We need the seal between the hull and deck of a small bait boat. It lies in a level groove in the hull, 3.8 mm wide at its floor and 3.5 mm deep. A tongue on the deck, 1.6 mm wide, comes down along the groove's middle and stops 2.3 mm above its floor.

The groove's centreline runs 15.8 mm inside this closed outline (x, y in mm from the boat's centre): (0, -285), (±110, -243), (±199, -103), (±165, 262), (±82, 315). Its corners have a 6 mm radius.

The joint sees rain, splashes and lake water, but is not under water in normal use. Twenty-four small screws into plastic close it, so it must not need much force. It must seal again after the deck has been lifted for repair. Quantity: 3,000 a year.

The seal has to spring back after years of squeeze and must not load small screws in plastic. Soft silicone does both.

I make it 3 mm high. The tongue leaves 2.3 mm, so it is squeezed by 0.7 mm, or 23%. It is also 3 mm wide, which leaves 0.4 mm on either side for laying it in the groove.

Rubber needs room to move when squeezed. The section is 9 mm². Under and beside the tongue the groove offers about 3.8 x 3.5 - 1.6 x 1.2 = 11.4 mm², so it never fills.

The section is a plain square, so the ring can be cut flat from 3 mm sheet on a steel-rule die. It comes out closed and in its final shape, with the 6 mm corners. There is no glued joint to leak, and it lies in the groove without being stretched round the corners.

The model, in CadQuery:

```python
"""Rim seal."""

import cadquery as cq

RIM = [(0, -285), (110, -243), (199, -103), (165, 262), (82, 315)]  # port half
SEAL_WIDTH = 3
SEAL_HEIGHT = 3
RIM_SEAL_IN = 15.8


def both(half):
    """A whole outline from its port half."""
    return [*half, *[(-x, y) for x, y in reversed(half) if x]]


def inset(outline, by):
    """An anticlockwise outline with each side moved inward."""
    moved = []
    for a, b, c in zip([outline[-1], *outline], outline, [*outline[1:], outline[0]]):
        u, v = ((cq.Vector(*q) - cq.Vector(*p)).normalized() for p, q in ((a, b), (b, c)))
        corner = cq.Vector(*b) + cq.Vector(-u.y - v.y, u.x + v.x) * (by / (1 + u.dot(v)))
        moved.append((corner.x, corner.y))
    return moved


def prism(outline, height, radius):
    """A prism with this outline and rounded corners."""
    return cq.Workplane("XY").polyline(outline).close().extrude(height).edges("|Z").fillet(radius)


def ring(outline, width, height, radius):
    """A rib along an outline."""
    outer = prism(inset(outline, -width / 2), height, radius + width / 2)
    inner = prism(inset(outline, width / 2), height, radius - width / 2)
    return outer.cut(inner)


RIM_LINE = both(RIM)
RIM_SEAL_LINE = inset(RIM_LINE, RIM_SEAL_IN)
SEAL_RADIUS = 6

result = ring(RIM_SEAL_LINE, SEAL_WIDTH, SEAL_HEIGHT, SEAL_RADIUS)
```
